- Job: an upright inside a robot's pedestal that carries the top plate between the outer walls. Two stand in each pedestal, 430 mm apart; we need 3,000 a year.
- Below: the floor plate's upper face, height 0.
- Above: the top plate's underside, at 527.9 mm.
- To the sides: the inner faces of the pedestal walls, 305 mm either way from the middle. The walls are slid on after the ribs stand, so they must pass freely.
- Load: up to 70 kN, down or up, when the arm brakes at full reach.
- Indoors, with coolant mist. The pedestal is painted as a whole.
- The finished robot has a mass limit, so spare metal should go.

The rib is a flat post with two straight edges to weld, so I laser-cut it from 9.53 mm S235 plate, which welds easily. It is 527.9 mm high and 570 mm wide. That leaves 20 mm to each wall, enough for the walls to slide past.

A window of 340 × 308 mm saves 7.6 kg of 22.5. It leaves a 115 mm post on either side and a 110 mm band at top and bottom, which spread the load into the plates. The two posts have 2 × 115 × 9.53 = 2,190 mm², so 70 kN presses them with 32 MPa. Even taken as a strip hinged at both ends over the full height, a post buckles only at 56 MPa. The window's corners have a 60 mm radius, so that no sharp notch sits where post meets band.

The model, in CadQuery:

```python
"""Pedestal rib, drawn lying flat: y is the height above the floor plate, x runs from the middle toward the walls, and z is the thickness."""

import cadquery as cq

PEDESTAL_H = 595
FLOOR_T = 38.1
TOP_T = 29
WALL_T = 9.53
WALL_H = PEDESTAL_H - TOP_T - FLOOR_T

window = (
    cq.Workplane("XY", origin=(0, WALL_H / 2, 0))
    .rect(340, WALL_H - 2 * 110)
    .extrude(WALL_T)
    .edges("|Z")
    .fillet(60)
)

result = (
    cq.Workplane("XY")
    .box(570, WALL_H, WALL_T, centered=(True, False, False))
    .cut(window)
)
```
